In a gripper's centring linkage, this piece joins a jaw to a central rocker. Measured from the rocker's pivot:

- The rocker's pin, 3 mm m6, hardened, swings on a radius of 8.5 mm.
- The jaw's pin, 4 mm m6, hardened, slides along a straight line through the pivot, from 18.9 to 31.6 mm.
- A fixed wall runs beside that line, 4 mm from it.
- Height between rocker and cover: 2.3 mm.

When one finger touches its part first, the link carries up to 120 N, in push or pull. Play at either pin must stay under 0.02 mm, because it shifts the gripped part off centre. The pins turn in it at every stroke, for millions of strokes, lightly greased and at up to 100 °C. Two per gripper, 2,000 a year.

The length must let the linkage reach both ends of the stroke. It has to exceed 31.6 - 8.5 = 23.1 mm and stay below 18.9 + 8.5 = 27.4 mm; 25 mm lies near the middle, away from both dead points.

Load hardly matters: 120 N across the small eye's 6.3 mm² of section is about 19 MPa. Wear and play matter more, so I take O1 tool steel, laser cut, drilled and hardened, and then grind the eyes to 3.01 and 4.014 mm H6. That just clears the largest m6 pins and keeps the play below 0.02 mm.

At 2 mm thick the link has 0.3 mm to spare in height. The ends are 6.2 and 7.6 mm across, joined by straight tangents. The larger one passes the wall with 0.2 mm of clearance. Both eyes are countersunk on the upper face, toward the cover. This helps the jaw's pin in, which comes down from above; the rocker's pin enters from below, at the plain face, and has only its own chamfer to lead it.

The model, in FreeCAD:

```python
"""Link. Origin in the middle of the eye for the rocker's pin (not at the rocker's pivot), on the face that lies on the rocker; +x points to the jaw's pin, +z to the cover."""

from math import asin, cos, sin
import FreeCAD as App
import Part
from FreeCAD import Vector

LEAD_IN = 0.3
PIVOT_EYE_D, DRIVE_EYE_D = 3.01, 4.014  # ground H6, just clear of the largest m6 pins; the rocker's pivot has the same fit as its pin, and the three joints in a row leave the work within 0.025 of the middle
LINK_L, LINK_T, LINK_SMALL_D, LINK_BIG_D = 25, 2, 6.2, 7.6
LINK_EYES = [(0, PIVOT_EYE_D), (LINK_L, DRIVE_EYE_D)]


def tangent(d0, d1, length):
    """Where the upper common tangent touches a circle at the origin and one at x = length."""
    a = asin((d0 - d1) / 2 / length)
    return (d0 / 2 * sin(a), d0 / 2 * cos(a)), (length + d1 / 2 * sin(a), d1 / 2 * cos(a))


def lever(d0, d1, length):
    (x0, y0), (x1, y1) = tangent(d0, d1, length)
    outline = [
        Part.LineSegment(Vector(x0, -y0, 0), Vector(x1, -y1, 0)),
        Part.Arc(Vector(x1, -y1, 0), Vector(length + d1 / 2, 0, 0), Vector(x1, y1, 0)),
        Part.LineSegment(Vector(x1, y1, 0), Vector(x0, y0, 0)),
        Part.Arc(Vector(x0, y0, 0), Vector(-d0 / 2, 0, 0), Vector(x0, -y0, 0)),
    ]
    return Part.Face(Part.Wire([c.toShape() for c in outline]))


link = lever(LINK_SMALL_D, LINK_BIG_D, LINK_L).extrude(Vector(0, 0, LINK_T))
for x, d in LINK_EYES:
    link = link.cut(Part.makeCylinder(d / 2, LINK_T + 2, Vector(x, 0, -1)))
    link = link.cut(Part.makeCone(d / 2, d / 2 + LEAD_IN, LEAD_IN, Vector(x, 0, LINK_T - LEAD_IN)))

result = link
Part.show(result)
```
